Inside a welded box girder 9.6 m long, cross walls must keep the section square. The webs' inner faces are 880 mm apart, and the clear height between bottom and top plate is 900 mm. An arm hanging from the girder can twist it with 15 kNm, and one wall should be able to take the whole of that distortion. The walls are set on the bottom plate before the webs, which are then pressed against them and welded; a welder must be able to pass along the inside. With seven in each girder, the need is 70 a year.

The outside is fixed by the box: 880 by 900 mm, cut square, because this edge also sets the webs parallel during welding. Laser cutting holds that without machining.

The middle does little work, so it becomes an opening 600 mm wide and 640 mm high, large enough for a welder. It also takes out 29 kg. Corners of 150 mm radius lead the force round, since a frame in racking is worst stressed there.

A 15 kNm twist gives a shear flow of 15 × 10⁶/(2 × 890 × 913) = 9.2 N/mm, or 8.1 kN along the bottom edge. Each upright, 140 mm wide and 10 mm thick, then bends with about 1.3 kNm, which is 40 MPa. S355 carries that easily.

CAD program (OpenSCAD, mm):

```openscad
// Girder diaphragm.

$fn = 192;

GIRDER_W = 900;
GIRDER_LOW = 4070;
GIRDER_TOP = 5022;
GIRDER_SOLE_T = 15;
GIRDER_WEB_T = 10;
GIRDER_TOP_T = 12;
GIRDER_SEAT = [120, 25];

GIRDER_SOLE_Z = GIRDER_LOW + GIRDER_SEAT[1];
GIRDER_WEB_H = GIRDER_TOP - GIRDER_TOP_T - GIRDER_SOLE_Z - GIRDER_SOLE_T;

half = GIRDER_W / 2 - GIRDER_WEB_T;

module rounded_rectangle(w, h, r) {
    offset(r = r)
        square([w - 2 * r, h - 2 * r], center = true);
}

linear_extrude(GIRDER_WEB_T)
    difference() {
        translate([-half, 0])
            square([2 * half, GIRDER_WEB_H]);
        translate([0, GIRDER_WEB_H / 2])
            rounded_rectangle(600, 640, 150);
    }
```
